Rain and twigs must stay out of a picking arm's turret head. It needs a removable cover over its roof and back. Five a year.

Datum: the tilt axis, midway between two cheek plates; x back, y along the axis, z up.
- Cheeks: 15 thick, outer faces at y = ±135. Both have this outline: upright at x = ±57 up to z = 14, then 45° to x = ±33, z = 38, and flat across. Corner radius 4.
- M5 threads at mid-thickness of each cheek, square to the middle of each 45° face; one more in the back of the cheek at y = 127.5, z = -75.
- The arm's deck swings over the roof from -56° to 94°, its underside 67 from the axis.
- The head turns over a fixed stand whose top is at z = -165.
- Cables leave at the back, between y = -135 and 40, below z = -55.
- A cable mount, 24 square, sticks on the back at y = 90, z = -102.
- A front wall stands from x = -57 to -63, across both cheeks, with its top at z = 12.
- The cheeks stand on the head's floor, whose top is at z = -120; the cable bracket on it reaches up to z = -115.

The cover follows the cheeks, so one strip of 2 mm 5052 with three 45° bends makes roof, slopes and back. It is laser-cut and folded, 270 long, flush with the cheeks' outer faces. The inside radius is 2, and the cheeks' rounder corners keep clear of the bends.

The slopes matter for the swinging deck. A square corner at x = 59, z = 40 would stand 71 from the axis and be struck at 67. The folded edges stay within 61. The front slope ends 1.4 above the front wall, and rain off the roof would run in there. So closed-cell foam tape, 6 wide and 3 thick, is stuck along the wall's top, and the slope's edge squeezes it to 1.4.

The back reaches down to z = -160, 5 above the stand. Over the cables' side it stops at z = -52, with a 12 mm radius in the corner. The bare 2 mm edge would still chafe the cables, so it gets push-on rubber trim, 2 thick and 10 deep, from y = -118 round the corner and down to z = -115. Left open, the cables' opening would also let in driven rain and twigs, as it is 160 wide and over 60 high between the cheek and the flap. So a 2 mm rubber curtain hangs on the cover's inside, from y = -118 to 55. It reaches from z = -25 down to -114 over the cable bracket and to -119 beside it, and is slit from its foot for the cables, which slip out when the cover is lifted. Four 5 mm blind rivets at z = -35 hold it, with washers on the rubber. Tilted to 94°, the deck clears their 3 mm heads by 67 - (62 × cos 4° + 35 × sin 4°) = 2.7. The tape, the trim and the curtain are fitted by hand and aren't in the model. The remaining flap takes the cable mount and has a screw of its own, as it would rattle otherwise. Four more screws hold the slopes; five in all, and once the cable's tie is cut the cover lifts off, with the deck tilted back to 90° and the drives off. At 0° the deck is only 27 above the roof and in the way.

The model, in CadQuery:

```python
"""Turret cover."""

from math import radians, sin, tan
import cadquery as cq

BOTH = (-1, 1)
CLEAR = {3: 3.4, 4: 4.5, 5: 5.5, 6: 6.6, 8: 9, 10: 11, 12: 13}
STAND_DEEP = 270
STAND_TOP = 1555
SHOULDER_Z = 1720  # the tilt axis, z = 0 of the model; this, STAND_TOP, COVER_SKIRT and the arch's 1668 are heights over the ground
CHEEK_OUT, CHEEK_T, CHEEK_W, CHEEK_EAVES, CHEEK_ROOF = STAND_DEEP / 2, 15, 114, 14, 38  # eaves and roof are heights over the tilt axis
CHEEK_RIDGE = CHEEK_W / 2 - CHEEK_ROOF + CHEEK_EAVES
CHEEK_Y = [s * (CHEEK_OUT - CHEEK_T / 2) for s in BOTH]
COVER_SKIRT, COVER_ARCH, COVER_SCREW_Z = 1560, (40, 1668), -75  # the cables leave under the arch

GUARD_T = 2
GUARD_R = 2
ROOF_SCREWS = [((s * (CHEEK_W / 2 + CHEEK_RIDGE) / 2, (CHEEK_EAVES + CHEEK_ROOF) / 2), (s, 1)) for s in BOTH]
SKIRT_SCREW = ((CHEEK_W / 2, COVER_SCREW_Z), (1, 0))
CURTAIN_RIVETS, RIVET_HOLE = [(y, -35) for y in (-108, -57, -6, 45)], 5.2  # y, z; they hold the rubber curtain over the cables' opening

side, roof, mitre = CHEEK_W / 2 + GUARD_T, CHEEK_ROOF + GUARD_T, GUARD_T * tan(radians(22.5))
ridge, eaves = CHEEK_RIDGE + mitre, CHEEK_EAVES + mitre
skirt = COVER_SKIRT - SHOULDER_Z
lip = GUARD_T * sin(radians(45))

# the folded sheet, with its bends
outer = [(side, eaves), (ridge, roof), (-ridge, roof)]
inner = [(CHEEK_W / 2, CHEEK_EAVES), (CHEEK_RIDGE, CHEEK_ROOF), (-CHEEK_RIDGE, CHEEK_ROOF)]
part = (
    cq.Workplane("XZ")
    .polyline(
        [(side, skirt), *outer, (-side, eaves), (-side + lip, eaves - lip), *inner[::-1], (CHEEK_W / 2, skirt)]
    )
    .close()
    .extrude(CHEEK_OUT, both=True)
)
for corners, r in ((outer, GUARD_R + GUARD_T), (inner, GUARD_R)):
    for x, z in corners:
        part = part.edges(cq.selectors.NearestToPointSelector((x, 0, z))).fillet(r)

# the arch
arch_bottom = STAND_TOP - SHOULDER_Z - 20
arch = (
    cq.Workplane("XY")
    .box(side, COVER_ARCH[0] + STAND_DEEP, COVER_ARCH[1] - SHOULDER_Z - arch_bottom, centered=False)
    .edges("|X")
    .fillet(12)
    .translate((0, -STAND_DEEP, arch_bottom))
)
part = part.cut(arch)

# the screws into the cheeks
screws = [(at, way, y) for at, way in ROOF_SCREWS for y in CHEEK_Y] + [(*SKIRT_SCREW, CHEEK_Y[1])]
for (x, z), (nx, nz), y in screws:
    seat = cq.Plane(origin=(x, y, z), xDir=(0, 1, 0), normal=(nx, 0, nz))
    part = part.cut(cq.Workplane(seat).circle(CLEAR[5] / 2).extrude(2 * GUARD_T, both=True))

# the curtain's rivets
part = part.cut(cq.Workplane("YZ").pushPoints(CURTAIN_RIVETS).circle(RIVET_HOLE / 2).extrude(CHEEK_W))

result = part
```
